Inside a small walking robot, one part has to hold the battery and tie the two halves of the trunk's floor together. Dimensions in mm from the trunk's middle plane, the line through the hip axes, and the underside.

The floor halves end 8 either side of the middle; their top is 1.5 up. M2 screws come up through them at 13 out, 10.5 behind, and 19 out, 18.5 behind, on both sides. Hip servos stand left and right, inner faces 18.5 out, from 32 ahead to 11 behind. A 24 x 9 grommet for the legs' cables sits at the datum.

The battery, 32 x 32 x 45 high, 125 g, stands on the floor with its back 12 ahead, and slides out forward once the chest cover is off. When fitted, that cover closes the front, about 1.4 ahead of the battery's foot. A 5 thick foam pad above it is squeezed by 1.6. Over that sits a socket board with two M2.5 screws, 7.5 either side and 34 ahead; the battery's plug is pulled off it by hand. The robot falls often. We need 500 a year.

The battery needs a back, two sides and a roof, and the floor halves need a bridge. A single blank of 1.5 mm aluminium 5052 gives all of them with five bends and no joints: base, back wall, two cheeks and two roof tabs.

The cheeks stand 32.8 mm apart, 0.4 mm clear of the battery on each side. The tabs' underside is at 1.5 + 45 + 5 - 1.6 = 49.9 mm, which squeezes the foam as asked. The front stays open for the battery to slide out; in a fall the chest cover keeps it in.

Between the servos the base is 36 mm wide, 0.5 mm clear of each. Behind them it widens to 48 mm to reach the rear screws. Clinch nuts take the four floor screws, so the assembler needs no spanner inside the trunk.

The socket board stands on two posts pressed into the roof tabs. The plug's pull then goes through cheeks, back wall and base into the floor.

The part in CadQuery (millimetres):

```python
"""Battery tray. Ties the two floors together, boxes the battery in behind the chest and carries the inlet board"""

import cadquery as cq

T = 1.5
BEND = 2 * T                 # a square bend, from the outer face to where the flat begins
CLINCH_HOLE = 4.2
THICK = 19
YAW_X = 28
BATTERY_W, BATTERY_H, BATTERY_BACK = 32, 45, -12     # three by three AAA cells, upright
PAD_T = 5
PAD_SQUEEZE = 1.6
PAD_Y = -30
TRAY_SCREWS = [(s * x, y) for s in (-1, 1) for x, y in ((13, 10.5), (19, 18.5))]
LOOM_SLOT = (24, 9)                                  # grommet of the legs' leads, between the yaw axes
INLET_SCREWS = [(-7.5, -4), (7.5, -4)]
X, Y, Z = cq.Vector(1, 0, 0), cq.Vector(0, 1, 0), cq.Vector(0, 0, 1)


def outline(workplane, *marks):
    """A flat of the sheet from its corners: (x, y) or (x, y, corner radius)."""
    sheet = workplane.polyline([m[:2] for m in marks]).close().extrude(T)
    for x, y, radius in [m for m in marks if len(m) == 3]:
        corner = workplane.plane.toWorldCoords((x, y, T / 2)).toTuple()
        sheet = sheet.edges(cq.selectors.NearestToPointSelector(corner)).fillet(radius)
    return sheet


def fold(start, length, first, second):
    """A bend about the line from start along first x second; first and second point from that line to the two flats that it joins."""
    return (
        cq.Workplane(cq.Plane(start, first.cross(second), second))
        .moveTo(0, T)
        .rect(length, T, centered=False)
        .revolve(90, (0, 0, 0), (1, 0, 0))
    )


TRAY_TOP = T + BATTERY_H + PAD_T - PAD_SQUEEZE

half, wall, high = BATTERY_W / 2 + 0.4, BATTERY_BACK, 36
flat, foot, head = half - T, T + BEND, TRAY_TOP - T
front, rear, plate = PAD_Y - 10, PAD_Y + 10, YAW_X - THICK / 2 - 0.5
edge = [(flat, wall + BEND), (flat, -6, 1), (plate, -3, 3), (plate, 12, 1), (24, 12, 2), (24, 23.5, 2)]

floor = (
    outline(cq.Workplane("XY", origin=(0, 0, T)), *edge, *[(-x, *rest) for x, *rest in edge[::-1]])
    .pushPoints(TRAY_SCREWS)
    .circle(CLINCH_HOLE / 2)
    .cutBlind(T)
    .moveTo(0, 0)
    .slot2D(*LOOM_SLOT)
    .cutBlind(T)
)

back = (
    cq.Workplane("XY")
    .box(2 * flat, T, high - foot, centered=(True, False, False))
    .translate((0, wall, foot))
    .union(fold((-flat, wall + BEND, foot), 2 * flat, -Y, -Z))
)

side = (
    outline(
        cq.Workplane("YZ", origin=(half, 0, 0)),
        (wall - T, 10), (wall - T, high), (rear, high, 2), (rear, head), (front, head), (front, 30, 4), (rear - 2, 10, 4),
    )
    .union(fold((flat, wall - T, high), high - 10, Y, X))
    .union(fold((flat, rear, head), rear - front, X, Z))
    .union(outline(
        cq.Workplane("XY", origin=(0, 0, TRAY_TOP)),
        (flat, front), (flat, rear), (2, rear, 2), (2, front, 2),
    ))
)

inlet_holes = (
    cq.Workplane("XY", origin=(0, PAD_Y, TRAY_TOP))
    .pushPoints(INLET_SCREWS)
    .circle(CLINCH_HOLE / 2)
    .extrude(T)
)

result = floor.union(back).union(side).union(side.mirror("YZ")).cut(inlet_holes)
```
